A small underwater lamp has a glass window, 28 mm across and 6 mm thick, that lies flush with the front of its 46 mm aluminium housing, with an O-ring round its rim in a groove 31 mm across that is open to the front. Design the ring that keeps window and O-ring in place, using six M2.5 threads, 5.5 mm deep, on a 38 mm circle in the housing's face. Water pressure pushes the window inward, so the ring bears load only from handling and knocks; it must leave at least 24 mm clear for the light, and 300 a year go into salt water.

Since the sea holds the glass on its ledge, the ring needs only to overlap it. The opening is 24 mm, which covers 2 mm of glass all round and closes the O-ring's groove as well.

I turn it from 6061 tube and anodise it, so that it matches an aluminium housing and makes no galvanic pair with it. The outside is 46 mm, flush with the housing.

At 6 mm thick, the ring has room for counterbores 2.5 mm deep, which sink the M2.5 cap heads flush and out of the way of ropes. An M2.5 × 8 screw then reaches 4.5 mm into the 5.5 mm thread. A 1.5 mm chamfer widens the mouth for the outer part of the beam.

The part in build123d (millimetres):

```python
"""Side lamp bezel."""

from build123d import *

CLEAR = {2.5: 2.9, 3: 3.4, 4: 4.5, 5: 5.5, 6: 6.6, 8: 9, 10: 11}  # ISO 273 medium
CAP_HEAD = {2.5: 4.5, 3: 5.5, 4: 7, 5: 8.5, 6: 10, 8: 13}  # ISO 4762
CAN = {
    "Front camera": dict(d=72, bore=60, deep=108, long=124, bezel=88, window=66, thick=14, opening=54, pcd=79, screw=3, count=8, flat=0),
    "Front lamp": dict(d=50, bore=42, deep=27, long=70, bezel=68, window=48, thick=10, opening=44, pcd=60, screw=3, count=4, flat=24),
    "Side camera": dict(d=46, bore=32, deep=48, long=68, bezel=60, window=40, thick=12, opening=36, pcd=52, screw=2.5, count=6, flat=22),
    "Side lamp": dict(d=34, bore=24, deep=17, long=52, bezel=46, window=28, thick=6, opening=24, pcd=38, screw=2.5, count=6, flat=16),
}
BEZEL_T = 6
HANGING = (Align.CENTER, Align.CENTER, Align.MAX)


def outline(*corners, radius=0):
    """A closed outline. A corner's third number rounds it, or chamfers it if negative."""
    with BuildSketch(mode=Mode.PRIVATE) as sketch:
        Polygon(*[c[:2] for c in corners], align=None)
        for corner in corners:
            size = corner[2] if len(corner) > 2 else radius
            vertex = sketch.vertices().sort_by_distance((*corner[:2], 0))[0]
            if size > 0:
                fillet(vertex, size)
            elif size < 0:
                chamfer(vertex, -size)
    return sketch.sketch


def section(*corners):
    """The half section of a turned piece from (diameter, z) corners; a third number chamfers the corner."""
    return Plane.XZ * outline(*[(c[0] / 2, c[1], -c[2] if len(c) > 2 else 0) for c in corners])


def circle_of(pcd, count, z=0, start=0, turn=Rot()):
    return [Rot(0, 0, start + 360 * k / count) * Pos(pcd / 2, 0, z) * turn for k in range(count)]


def drill(places, d, depth):
    with Locations(*places):
        Cylinder(d / 2, depth, align=HANGING, mode=Mode.SUBTRACT)


def bezel_screws(can, z):
    return circle_of(can["pcd"], can["count"], z, 90)


kind = "Side lamp"

can = CAN[kind]
with BuildPart(mode=Mode.PRIVATE) as ring:
    revolve(section((can["opening"], 0), (can["bezel"], 0, 0.4), (can["bezel"], BEZEL_T, 0.8), (can["opening"], BEZEL_T, 1.5)), Axis.Z)
    drill(bezel_screws(can, BEZEL_T), CLEAR[can["screw"]], BEZEL_T)
    drill(bezel_screws(can, BEZEL_T), CAP_HEAD[can["screw"]] + 0.5, 2.5)

result = ring.part
```
